Two of these lie on the table as the feet of a small school construction project, one left and one right, and everything else stands on them; we need 10,000 a year. Measured from the front end, vertical M4 screws hold deck supports at 10 and 58 mm and a post at 74 and 90 mm, with their seats 10.3 mm above the table and the screw heads underneath. A cross strip closes each end: its faces meet the rail 100 mm apart, each held by one M4 screw 4 mm above the table, in the same upright plane as the other screws. Pupils drive the screws to 0.6 N m and rebuild the thing dozens of times, and it should weigh little.

The screw heads need room underneath and the ends need threads, so I fold an angle from 1.9 mm 5052-H32 instead of drilling a bar. A 10 mm square bar would weigh 27 g. Both legs are 10.3 mm.

Each end has a tab folded from the web and tapped M4. It gives 2.7 turns for the 750 N that 0.6 N m produces. The tab is 8.1 mm wide, which leaves at least 2 mm of metal round the thread. A notch and a relief cut part its fold from the flange's, and its face stands 0.4 mm beyond the flange, so the strip seats on the tab. The tab's corner away from the flange stands free where pupils handle it, and left square it would be sharp, so both of the tab's corners are rounded to 1 mm, like the flange's.

Six 4.2 mm holes at 16 mm pitch, starting 10 mm from the end, cover all four stations. They lie 6.3 mm from the fold's outside, so a 7.6 mm screw head clears the flange by 0.6 mm. The head's flat underside, 5.8 mm across inside a bevel, does overlap the fold's inner radius by 0.4 mm, where the metal rises by up to 0.04 mm. That is 0.8 mm² of contact. The head also rests on its far edge, so the fold takes about half of the screw's 750 N, 390 N; even at three times the alloy's yield of 195 MPa that crushes the outer 0.67 mm² and leaves less than 0.001 mm of the rise, so the head beds down. Both legs carry the row, and the two ends are alike, so one piece serves left and right. The parts are stamped, folded, drilled, tapped and anodised. All the holes are drilled after folding: the 4.2 mm ones come within 0.4 mm of the fold and the tapping holes within 0.9 mm, so folding would pull stamped holes out of round.

The model, in build123d:

```python
"""Rail, drawn upside down: for the left one the seats are at z = 0 and the table at z = 10.3.

x = 0 is halfway along, and the front end is at x = 50. The right one stands on its web's edge, y = -4, with the flange on top.
"""

from build123d import *

GRID = 8
PITCH = 2 * GRID
HOLE = 4.2  # passes an M4 screw
M4 = 4
SHEET = 1.9  # stock gauge next to 2 mm
BEND_IN = SHEET  # the least radius that the alloy bears
BEND_OUT = BEND_IN + SHEET
HOLE_IN = 6.3  # from the outside of a fold to the holes beside it; screw heads clear the flange
LEG = HOLE_IN + GRID / 2
END = 10  # from the rail's end to its first hole
LONG_SLOTS, SHORT_SLOTS, RAIL_HOLES = 6, 4, 6
LONG, SHORT, RAIL = (2 * END + (n - 1) * PITCH for n in (LONG_SLOTS, SHORT_SLOTS, RAIL_HOLES))
SLIT_DEEP, SLIT_R = 1.8, 0.5  # bend relief beside an end tab
RAIL_OPEN = 90
NOTCH_DEEP = 1  # the rail's relief reaches this far into its web
TAB_PROUD = 0.4  # the tab's face stands this far beyond the flanges
TAB_GAP = 0.3
TAB_SHOULDER = 2  # rise of the shoulders on a tab with a narrower neck; the rail's tabs have none
CORNER = 1  # radius of the flange's end corners and of the tabs' free corners
UP = (Align.CENTER, Align.CENTER, Align.MIN)


def fold(reach):
    """Section of one fold: the corner at the origin, a web of that reach toward -x and a leg toward +y."""
    with BuildSketch() as section:
        Rectangle(reach, LEG, align=(Align.MAX, Align.MIN))
        with Locations((-SHEET, SHEET)):
            Rectangle(reach, LEG, align=(Align.MAX, Align.MIN), mode=Mode.SUBTRACT)
        fillet(section.vertices().sort_by_distance((0, 0, 0))[0], BEND_OUT)
        fillet(section.vertices().sort_by_distance((-SHEET, SHEET, 0))[0], BEND_IN)
    return section.sketch


def fold_relief(opening):
    """What a flange's fold gives up beside a tab; the tab's own fold and the flange's both start at the origin."""
    with BuildPart() as relief:
        with BuildSketch(Plane.XZ):
            with Locations((-SLIT_DEEP, SHEET / 2)):
                Rectangle(LEG, SHEET + 0.2, align=(Align.MIN, Align.CENTER))
        revolve(axis=Axis((0, 0, BEND_OUT), (1, 0, 0)), revolution_arc=opening)
        fillet(relief.edges().filter_by(GeomType.LINE).group_by(Axis.X)[0], SLIT_R)
    return relief.part


def folded_angle(length, inner, outer, opening, full_tab):
    """A web from y = inner to a flange whose outside is y = outer, with a tab folded up at each end: at its full width, or from the web's with a shoulder."""
    tangent, root = outer - BEND_OUT, length / 2 - BEND_OUT
    tab_edge = outer - SHEET - TAB_GAP
    neck = tab_edge if full_tab else tangent
    flange, tab, relief = fold(outer - inner), fold(BEND_OUT + SLIT_DEEP), fold_relief(opening)
    with BuildPart() as angle:
        with BuildSketch(Plane.YZ):
            with Locations((outer, 0)):
                add(flange)
        extrude(amount=length / 2 - TAB_PROUD)
        fillet(angle.edges().filter_by(Axis.Y).group_by(Axis.Z)[-1].sort_by(Axis.X)[-1], CORNER)
        with Locations((root, tangent, 0)):  # room for the tab, and its relief
            Box(LEG, tangent - inner, SHEET, align=(Align.MIN, Align.MAX, Align.MIN), mode=Mode.SUBTRACT)
            add(relief, mode=Mode.SUBTRACT)
        with BuildSketch(Plane.XZ.offset(-inner)):
            with Locations((length / 2, 0)):
                add(tab)
        extrude(amount=inner - neck)
        if full_tab:  # a notch parts the two folds
            with BuildSketch():
                with Locations((root - SLIT_DEEP / 2, tangent - NOTCH_DEEP)):
                    RectangleRounded(SLIT_DEEP, LEG, SLIT_R, align=(Align.CENTER, Align.MIN))
            extrude(amount=BEND_OUT - SLIT_R, mode=Mode.SUBTRACT)
        else:
            with BuildSketch(Plane.YZ.offset(length / 2)):
                Polygon((neck, BEND_OUT), (tab_edge, BEND_OUT + TAB_SHOULDER), (tab_edge, LEG), (neck, LEG), align=None)
            extrude(amount=-SHEET)
        corners = angle.edges().filter_by(Axis.X).group_by(Axis.Z)[-1].group_by(Axis.X)[-1].sort_by(Axis.Y)
        fillet(corners if full_tab else corners[-1], CORNER)  # a shouldered tab is half of a wider one, so only its outer corner is free
        mirror(about=Plane.YZ)
    return angle.part


angle = folded_angle(RAIL, HOLE_IN - LEG, HOLE_IN, RAIL_OPEN, full_tab=True)
with BuildPart() as rail:
    add(angle)
    with GridLocations(PITCH, 0, RAIL_HOLES, 1):
        Cylinder(HOLE / 2, SHEET, align=UP, mode=Mode.SUBTRACT)
        with Locations((0, HOLE_IN, HOLE_IN)):
            Cylinder(HOLE / 2, 3 * SHEET, rotation=(90, 0, 0), mode=Mode.SUBTRACT)
    with Locations((0, 0, HOLE_IN)):  # tapped M4 in both tabs
        Cylinder(M4 / 2, RAIL, rotation=(0, 90, 0), mode=Mode.SUBTRACT)

result = rail.part
```
